A fume duct beside a cutting table is open along its top. A rubber belt closes it, except where a travelling suction car lifts the belt. This part holds the belt up.

- Duct: 350 mm wide, with two 3 mm lips that leave a slot 270 mm wide. The part's top must be flush with the lips. Duct lengths follow each other every 2,010 mm, with a small gap for a butt weld.
- Belt: 330 mm wide, 3 mm thick, lying flat under slight suction.
- The car uncovers 600 mm of the slot at a time. The air goes on through a 250 mm pipe, so the uncovered opening should have well over that area.
- Someone may step on the belt: 1,500 N on a sole about 250 by 90 mm.
- Warm fume and dust.
- 480 a year.

It has to be mostly holes, yet bear a foot. I cut it from 8 mm S235 plate by laser, 270 x 2,009 mm, and weld it between the lips. It needs no bends.

Twenty-five windows of 240 x 60 mm stand every 80 mm, which leaves bars 20 mm wide, and 14.5 mm at the ends, where the next length's bar stands beside them. The worst step is a sole laid across the duct on one bar: 1,500 N × 240 mm / 8 / 213 mm³ = 211 MPa, against 235, with the bar's ends taken as free though the plate holds them. The same bar in 3 mm plate, like the lips, would see seven times that and bend.

Seven windows lie in the uncovered 600 mm. They give 0.10 m², twice the pipe's 0.049 m². The belt bridges only 60 mm between bars, so suction hardly dishes it. The windows' corners have 8 mm radii.

CAD program (CadQuery, mm):

```python
"""Duct grating. Lies flush between the duct's lips, and carries the belt against the suction or under a foot"""

import cadquery as cq


def row(count, pitch, middle=0):
    return [middle + (k - (count - 1) / 2) * pitch for k in range(count)]


RAIL_L = 2010
DUCT_W = 350
DUCT_LIP = 40
DUCT_STEP = RAIL_L
DUCT_L = DUCT_STEP - 1  # leaves a root gap for the butt weld
GRATING_T, GRATING_WINDOW, GRATING_YS = 8, (240, 60), row(25, 80)

windows = (
    cq.Workplane("XY")
    .pushPoints([(0, y) for y in GRATING_YS])
    .rect(*GRATING_WINDOW)
    .extrude(GRATING_T)
    .edges("|Z")
    .fillet(8)
)

grating = (
    cq.Workplane("XY")
    .rect(DUCT_W - 2 * DUCT_LIP, DUCT_L)
    .extrude(GRATING_T)
    .cut(windows)
)

result = grating
```
